When a robot joint turns, the three cables through its middle twist. This small part must grip them at the circuit board, so that the twist never reaches their plugs.

Origin: centre of the board's hole, on its top face. The board is 1.6 mm thick and the hole 15 mm. The cables are 2.8 mm thick and bend at 9 mm radius, 2 mm above the board at the plugs. Two leave plugs at (−9.5, ±5.2) and go down at (0.4, ±1.6). The third leaves (3.5, 9.5) and goes down at (3.5, 0). The first two plugs are 8 mm wide, and their fronts lie at x = −9.5.

The cables are already fitted with plugs, so they can't be threaded in endwise. There is no room for screws, and the part must come out again by hand. 1,400 a year, no mould.

Three curved channels that cross a ring in different directions would need a costly mould, but a printer doesn't mind them. So the guide is printed in PA12, which also bends enough to snap.

It is a ring, 14.8 mm across in the 15 mm hole, with a rim of 17.6 mm above and a barb of 15.9 mm below. A 3 mm slit does two jobs: the cables go in through it sideways, and pinching it frees the barb.

Each cable lies in a saddle that follows its bend. The saddle is 2.6 mm wide for a 2.8 mm cable, so it grips, and its lips reach 0.8 mm past the cable's middle. That narrows the mouth to about 2 mm, and the cable has to be pressed in.

Twist would turn a round part in a round hole. A tongue 2 mm wide therefore reaches to x = −11.5, into the 2.4 mm gap between the two supply plugs. Their sides stop it after one or two degrees. A tongue that ended in front of the plugs wouldn't do: at 4 mm wide and 0.2 mm short of them, its corners would swing at 9.51 mm radius and pass the plugs' inner edges with 0.06 mm to spare, so the guide could turn and let the twist through to the crimps.

CAD program (OpenSCAD, mm):

```openscad
// Cable guide. Grips each cable in a saddle where it leaves its plug, so that the joint's twist doesn't reach the crimps; z = 0 is the board's top.

$fn = 96;

BOARD_HOLE = 15;
BOARD_T = 1.6;
PLUGS = [[-9.5, -5.2], [-9.5, 5.2], [3.5, 9.5]];  // the inner ones: supply a, supply b, signal
HARNESS = [[0.4, -1.6], [0.4, 1.6], [3.5, 0]];  // where the cable of each plug goes down
HARNESS_D = 2.8;
BEND = 3.2;  // bend radius in diameters
HARNESS_HIGH = 2;  // a cable lies so high over the board at its inner plug

// the guide that is snapped into the board's hole; it comes out when its slit is pinched
GUIDE_WALL = 1.2;
GUIDE_PLAY = 0.1;
GUIDE_RIM = [17.6, 1];
GUIDE_BARB = [15.9, 0.9];
GUIDE_SLIT = 3;
// its saddles are so much tighter than the cables, reach so far past their middles, and so far round the bend
GUIDE_GRIP = 0.2;
GUIDE_LIP = 0.8;
GUIDE_SWEEP = 40;
GUIDE_TONGUE = [2, 2];  // its width, and how far it reaches in between the supply's plugs

rim = GUIDE_RIM[0];
high = GUIDE_RIM[1];
barb = GUIDE_BARB[0];
long = GUIDE_BARB[1];
wide = GUIDE_TONGUE[0];
reach = GUIDE_TONGUE[1];
r = BEND * HARNESS_D;
d = BOARD_HOLE - 2 * GUIDE_PLAY;
under = -BOARD_T - 2 * GUIDE_PLAY;
back = PLUGS[0].x - reach;

// A turned solid, from the corners (diameter, z) of its outline.
module turned(corners) {
    rotate_extrude()
        polygon([for (c = corners) [c[0] / 2, c[1]]]);
}

// Sweeps a section round each cable's bend into the board's hole, from 15 degrees before the top to so far past it.
module inner_bends(sweep) {
    for (i = [0 : len(HARNESS) - 1]) {
        down = HARNESS[i];
        heading = down - PLUGS[i];
        translate([down.x, down.y, HARNESS_HIGH - r])
            rotate(atan2(heading.y, heading.x))
                translate([-r, 0, 0])
                    rotate([90, 0, 0])
                        rotate(90 - sweep)
                            rotate_extrude(angle = sweep + 15)
                                children();
    }
}

module saddles() {
    depth = GUIDE_LIP + HARNESS_D / 2 + GUIDE_WALL;
    width = HARNESS_D + 2 * GUIDE_WALL;
    intersection() {
        inner_bends(GUIDE_SWEEP)
            translate([r + GUIDE_LIP - depth, -width / 2])
                square([depth, width]);
        turned([[0, under - long], [d - 0.1, under - long], [d - 0.1, 0.1],
                [rim - 0.1, 0.1], [rim - 0.1, 5], [0, 5]]);
    }
}

module ring() {
    difference() {
        union() {
            turned([[d - 2 * GUIDE_WALL, under - long], [d, under - long], [barb, under], [d, under],
                    [d, 0], [rim, 0], [rim, high], [d - 2 * GUIDE_WALL, high]]);
            // lies between the supply's plugs, whose sides keep it from turning
            translate([back, -wide / 2, 0])
                cube([-back - d / 2 + 1, wide, high]);
        }
        // the cables go in sideways through the slit
        rotate(-45)
            translate([0, -GUIDE_SLIT / 2, -5])
                cube([rim, GUIDE_SLIT, 10]);
    }
}

difference() {
    union() {
        ring();
        saddles();
    }
    inner_bends(GUIDE_SWEEP + 25)
        translate([r, 0])
            circle(d = HARNESS_D - GUIDE_GRIP);
}
```
